Design a fibre adapter's body, 500,000 a year. Datum: body centre, x along the plugs, z up, mm; symmetrical in x and y unless stated.

- Plugs: guide 9.6–9.7 across arcs by 5.0–5.1; keyway below, 3.5 wide, floor z −3.25; mouth 12.7 by 7.85, x 8.25 to end face 10.1.
- Four latch inserts, from the ports: 1.45 by 6 from y 4.825, x 0.2–7.2; then 1.55 by 7.6; cheek 1.05 by 6.6, to y 7.4.
- PBT-GF30 cover, flush at z 4.8: 14.5 by 12.1 by 0.8, lugs 6.8 by 13.5; keys x 1.2–2.1, y 5.9–6.75, to z −3.3.
- Steel clip, 0.2 thick, x −8.95 to −2.45: 14.3 inside, legs z ±3.55, windows 4.2 high ending at x −2.95; bridge x −7.4 to −4.0, underside z −4.7; toes x −3.94.
- Panel 1.7, cutout 15 by 10; M2 screws 20 apart.

Each insert pulls 26 N, each clip leg 20 N. −40 to +85 °C, V-0.

The guide decides the layout: one bore through one moulding keeps both plugs on one axis. V-0 PBT-GF30 is stiff and welds to the cover. The guide is 9.65 by 5.05, parallel for 5.5 each way, then 0.025 wider a side to release the slides.

The inserts get channels with 0.025 round their inner ends, and notches with 0.075 of end play, so that the cover's keys set their position. Each key way bears on the loaded side and has its play on the other. The cover's recess steps in by 0.2 under its rim, as a shear joint for ultrasonic welding.

A body 14.8 by 9.6 passes the cutout. Recesses 0.25 deep sink the clip's legs. A ramped barb in each window takes the 20 N, and low bevelled lips carry the legs' shoulders. The bridge's groove leaves 0.15 for it to bow as the legs spread.

The ears, 25 across, leave 1.94 for the panel; their holes are 2.6.

The part in CadQuery (millimetres):

```python
"""Housing."""

from math import radians, sqrt, tan
import cadquery as cq

DRAFT = 0.5
SLOPE = tan(radians(DRAFT))
PLAY, CLIP_PLAY, SNUG = 0.075, 0.05, 0.025  # a side: between mouldings, at the clip's cut edges, and round the latch inserts
LENGTH, WIDTH, HEIGHT, EDGE = 20.2, 14.8, 9.6, 0.15
END, SIDE, TOP = LENGTH / 2, WIDTH / 2, HEIGHT / 2
EAR_SPAN, EAR_THICK, EAR_CHAMFER = 25, 4, 2
HOLE_PITCH, HOLE_D = 20, 2.6  # clearance for M2, ISO 273 coarse
RECESS, RELIEF_X, RELIEF_L = 0.25, 5.6, 3.6
DIMPLE_X, DIMPLE_Z, DIMPLE_D, DIMPLE_DEPTH = 3.1, 3.6, 1.8, 0.1
LIP_H, LIP_LEAD = 0.1, 0.4  # low and bevelled, so that the clip's shoulders pass without a set
BARB_L, BARB_RAMP, BOW = 0.55, 1.5, 0.15
MOUTH_D, MOUTH_H, MOUTH_FLOOR = 12.7, 7.85, 8.25
GUIDE_D, GUIDE_H, LEAD_IN = 9.65, 5.05, 0.25  # the middle of the standard's range
LAND, LAND_RELIEF = 5.5, 0.025
KEYWAY_W, KEYWAY_FLOOR = 3.5, 3.25
CHEEK_L, CHEEK_H = 1.05, 6.6  # no thinner than the resin fills
FRAME_Y, FRAME_T, FRAME_H = GUIDE_D / 2, 1.45, 6
HEAD_L, HEAD_T, HEAD_H = 2.9, 1.55, 7.6
HEEL_FACE = 1.2
ARM_W, ARM_SLIT = 2.5, 0.7
ARM_SLOT = ARM_W + 2 * ARM_SLIT
COVER_L = 14.5
COVER_W = 12.1
COVER_T = 0.8
LUG_L, LUG_SPAN = 6.8, 13.5  # wide enough to carry the keys
UNDERSIDE = TOP - COVER_T
KEY_END = 2.1
KEY_T = 0.85
KEY_L = 7.3
WELD_W, WELD_H, FLASH = 0.2, 0.55, 0.1  # the shear joint's interference and height, and the gap for its melt
STRIP = 0.2  # SUS301-EH, proof stress 1275 MPa or more
BEND_R = 4 * STRIP
CLIP_X = -5.7
LEG_L = 6.5
LEG_H = 7.1
BRIDGE_L = 3.4
CLIP_W, CLIP_DROP = WIDTH - 2 * RECESS, TOP - RECESS - CLIP_PLAY  # inside the U
SLIT = 0.6
SLIT_END = 2.75
TONGUE_W = 3
WINDOW_H = TONGUE_W + 2 * SLIT


def flatted(d, h, start, end, taper=0):
    """The MPO section, a circle with two flats, along x; it narrows from start to end by taper."""
    flat = sqrt(d**2 - h**2) / 2
    return (
        cq.Workplane(cq.Plane((start, 0, 0), (0, end - start, 0), (end - start, 0, 0)))
        .moveTo(-flat, -h / 2)
        .lineTo(flat, -h / 2)
        .threePointArc((d / 2, 0), (flat, h / 2))
        .lineTo(-flat, h / 2)
        .threePointArc((-d / 2, 0), (-flat, -h / 2))
        .close()
        .extrude(abs(end - start), taper=taper)
    )


def guide_wall(half):
    """From the axis to one wall of the guide: parallel from the middle outward, then drafted, with a lead-in at the mouth."""
    relief = half + LAND_RELIEF
    return [(0, 0), (MOUTH_FLOOR, 0), (MOUTH_FLOOR, relief + LEAD_IN), (MOUTH_FLOOR - LEAD_IN, relief), (LAND, half), (0, half)]


def mouth():
    lead_in = flatted(MOUTH_D + 2 * LEAD_IN, MOUTH_H + 2 * LEAD_IN, END, END - 2 * LEAD_IN, 45)
    return flatted(MOUTH_D, MOUTH_H, MOUTH_FLOOR, END).union(lead_in)


def head(grow=0):
    """The outer end of a latch insert: it rises from the frame at 45 degrees, to pass round the mouth."""
    start, low, high = END - HEAD_L - 3 * grow, FRAME_H / 2 + grow, HEAD_H / 2 + grow
    rise = start + high - low
    return (
        cq.Workplane("XZ", origin=(0, FRAME_Y + FRAME_T / 2, 0))
        .polyline([(start, -low), (rise, -high), (END, -high), (END, high), (rise, high), (start, low)])
        .close()
        .extrude(HEAD_T / 2 + grow, both=True)
    )


def port_room():
    """The room in one end of the housing."""
    keyway_floor = cq.Workplane("XZ").polyline(guide_wall(KEYWAY_FLOOR)).close().extrude(SIDE, both=True)
    keyway = (
        cq.Workplane("XY")
        .polyline(guide_wall(KEYWAY_W / 2))
        .close()
        .extrude(TOP)
        .mirror("XZ", union=True)
        .intersect(keyway_floor)
    )
    # guide for a plug's nose, open to the arms at both sides, with the keyway beneath
    bore = cq.Workplane("XY").polyline(guide_wall(GUIDE_D / 2)).close().revolve(360, (0, 0), (1, 0))
    room = (
        cq.Workplane("XZ")
        .polyline(guide_wall(GUIDE_H / 2))
        .close()
        .extrude(SIDE, both=True)
        .mirror("XY", union=True)
        .intersect(bore)
        .union(cq.Workplane("XY").box(MOUTH_FLOOR, 2 * FRAME_Y + FRAME_T, ARM_SLOT, centered=(False, True, True)))
        .union(keyway.rotate((0, 0, 0), (1, 0, 0), 180))
        .union(mouth())
    )
    # a channel for each latch insert, drafted from its snug inner end, and a socket for its head
    grow = 2 * (SNUG + (END - HEAD_L - KEY_END) * SLOPE)
    channels = (
        cq.Workplane("YZ", origin=(END - HEAD_L, 0, 0))
        .rarray(2 * FRAME_Y + FRAME_T, 1, 2, 1)
        .rect(FRAME_T + grow, FRAME_H + grow)
        .extrude(KEY_END - LEAD_IN + HEAD_L - END, taper=DRAFT)
    )
    socket = head(SNUG)
    return room.union(channels).union(socket).union(socket.rotate((0, 0, 0), (1, 0, 0), 180))


def cover_outline(grow=0):
    return (
        cq.Sketch()
        .rect(COVER_L + 2 * grow, COVER_W + 2 * grow)
        .rect(LUG_L + 2 * grow, LUG_SPAN + 2 * grow)
    )


def keys(play=0):
    """Four wedges under the cover, square toward the heels and drafted on their other faces."""
    return (
        cq.Workplane("XY", origin=(0, 0, UNDERSIDE))
        .rarray(1, LUG_SPAN - KEY_T, 1, 2)
        .rect(2 * KEY_END, KEY_T)
        .extrude(-KEY_L, taper=DRAFT)
        .cut(cq.Workplane("XY").box(2 * (HEEL_FACE - play), WIDTH, HEIGHT))
    )


def cover_room():
    """The room in the housing's top."""
    inner, outer = FRAME_Y - PLAY - SNUG, FRAME_Y + FRAME_T + PLAY + SNUG
    # ways for the keys, with play on the side that bears no load, and a well on each side for two heels
    heel_face = HEEL_FACE - PLAY
    entries = (
        cq.Workplane("XY", origin=(0, 0, UNDERSIDE))
        .rarray(KEY_END + heel_face, LUG_SPAN - KEY_T, 2, 2)
        .rect(KEY_END - heel_face, KEY_T)
        .extrude(COVER_T)
    )
    wells = (
        cq.Workplane("XY", origin=(0, 0, UNDERSIDE))
        .rarray(1, inner + outer, 1, 2)
        .rect(2 * KEY_END, outer - inner)
        .extrude(-KEY_L, taper=DRAFT)
    )
    # the recess steps in all round, and the cover's rim melts into the step
    top = cq.Workplane("XY", origin=(0, 0, TOP))
    rim = top.placeSketch(cover_outline(PLAY)).extrude(WELD_H - COVER_T)
    recess = top.placeSketch(cover_outline(-WELD_W)).extrude(-COVER_T - FLASH)
    return keys(PLAY).union(entries).union(wells).union(rim).union(recess)


def channel():
    """The room inside the clip's U, across x."""
    return (
        cq.Sketch()
        .push([(0, (LEG_H / 2 - CLIP_DROP) / 2)])
        .rect(CLIP_W, CLIP_DROP + LEG_H / 2)
        .reset()
        .vertices("<Y")
        .fillet(BEND_R)
    )


root, tip = EAR_THICK / 2, EAR_THICK / 2 - (EAR_SPAN / 2 - SIDE) * SLOPE
floor, lip, shoulder, catch = CLIP_W / 2, CLIP_W / 2 + LIP_H, -LEG_H / 2 - CLIP_PLAY, WINDOW_H / 2 - CLIP_PLAY
housing = cq.Workplane("XY").box(LENGTH, WIDTH, HEIGHT).edges().chamfer(EDGE)

# ears
ears = (
    cq.Workplane("XY")
    .polyline([
        (root, -SIDE), (root, SIDE), (tip, EAR_SPAN / 2), (-tip, EAR_SPAN / 2),
        (-root, SIDE), (-root, -SIDE), (-tip, -EAR_SPAN / 2), (tip, -EAR_SPAN / 2),
    ])
    .close()
    .extrude(TOP, both=True)
    .edges("|X and (<Y or >Y)")
    .chamfer(EAR_CHAMFER)
)
holes = cq.Workplane("YZ").rarray(HOLE_PITCH, 1, 2, 1).circle(HOLE_D / 2).extrude(EAR_THICK, both=True)
housing = housing.union(ears).cut(holes)

# two ports with one guide through both, and the cover's recess
port = port_room()
housing = housing.cut(port).cut(port.rotate((0, 0, 0), (0, 0, 1), 180)).cut(cover_room())
# notches for the inserts' cheeks, with end play, so that the keys set the latch datum and stretch no insert
housing = housing.cut(
    cq.Workplane("XY").rarray(LENGTH, 1, 2, 1).box(2 * (CHEEK_L + PLAY), WIDTH, CHEEK_H + 2 * SNUG)
)

# recesses for the clip's legs, above lips that spread and carry them
leg_recesses = (
    cq.Workplane("YZ", origin=(CHEEK_L - END, 0, 0))
    .polyline([
        (floor, TOP), (floor, shoulder), (lip, shoulder), (lip, LIP_LEAD - TOP), (lip - LIP_LEAD, -TOP),
        (SIDE, -TOP), (SIDE, TOP),
    ])
    .close()
    .extrude(END - CHEEK_L + CLIP_X + LEG_L / 2 + CLIP_PLAY)
    .mirror("XZ", union=True)
)
housing = housing.cut(leg_recesses)
# in each leg's window: a barb that catches the leg, takes its thrust and centres the body in the cutout
barbs = (
    cq.Workplane("YZ", origin=(CLIP_X + SLIT_END - CLIP_PLAY, 0, 0))
    .polyline([(floor, catch), (floor, -BARB_RAMP), (SIDE, 0), (SIDE, catch)])
    .close()
    .extrude(-BARB_L)
    .mirror("XZ", union=True)
)
housing = housing.union(barbs)
# groove in which the clip's bridge lies sunk, with room to bow as the legs spread
groove = (
    cq.Workplane("YZ", origin=(CLIP_X, 0, -(LEG_H + TOP) / 2))
    .rect(WIDTH, TOP)
    .extrude(BRIDGE_L / 2 + CLIP_PLAY, both=True)
    .cut(cq.Workplane("YZ", origin=(CLIP_X, 0, BOW)).placeSketch(channel()).extrude(BRIDGE_L, both=True))
)
housing = housing.cut(groove)

# shallow relief in the lower half of each side wall
housing = housing.cut(
    cq.Workplane("XY", origin=(RELIEF_X, 0, -TOP)).rarray(1, WIDTH, 1, 2).box(RELIEF_L, 2 * RECESS, HEIGHT)
)
# round dimple beside the near ear
housing = housing.cut(
    cq.Workplane("XZ", origin=(DIMPLE_X, -SIDE, DIMPLE_Z)).circle(DIMPLE_D / 2).extrude(-DIMPLE_DEPTH)
)

result = housing
```
